Under the honeycomb core of an optical table's top, this sheet ties the lower ends of the cells together and separates them from a 20 mm layer of soft rubber. The core is 56 mm high, 1,110 x 918 mm in plan, of 0.4 mm steel foil in cells 30 mm across that fills 3.5% of its area, with a 12 mm steel plate on top; steel bars stand 1,118 mm apart at the ends of the core, and wall linings 922 mm apart along its sides. The top rests on springs 1,036 mm apart lengthwise, carries 3,500 N and meets up to 0.12 MPa from below over each spring. The sheet is enclosed and dry, and one goes into each of 300 tables a year.

Without a sheet here, the foil's edges would press on the rubber with 0.12 / 0.035 = 3.4 MPa and cut into it. The sheet spreads that load and also serves as the lower flange of the sandwich, with the 12 mm plate as the upper one.

As a flange it is lightly stressed. The payload at mid-span gives 3,500 x 1,036 / 4 = 907,000 N·mm. Over the 63.5 mm between the flanges and 918 x 3 mm of section, that is 5 MPa. Stiffness matters more than strength, and 3 mm gives it for 24 kg.

The sheet is laser cut from galvanised steel, which needs no further coating inside the closed top. At 1,114 x 918 mm it reaches 2 mm past the core at each end, so the last row of foil is fully supported, and still clears the end bars by 2 mm. The corners have a 3 mm radius.

The model, in FreeCAD:

```python
"""Core skin."""

import FreeCAD as App
import Part
from FreeCAD import Vector

WIDTH = 950
SKIN_R = 3
WALL_IN, WALL_T, LINER_T, LINER_GAP = 2, 2, 10, 2  # a board lines each wall
INNER_W = WIDTH - 2 * (WALL_IN + WALL_T + LINER_T)
PLATE_W = INNER_W - 2 * LINER_GAP
CORE_SKIN_T = 3
STRIP_D = 15
STRIPS = 74
length = STRIPS * STRIP_D + 4
width = PLATE_W
thickness = CORE_SKIN_T
radius = SKIN_R

piece = Part.makeBox(length, width, thickness, Vector(-length / 2, -width / 2, 0))
if radius:
    corners = [e for e in piece.Edges if e.BoundBox.ZLength > thickness / 2]
    piece = piece.makeFillet(radius, corners)

result = piece
Part.show(result)
```
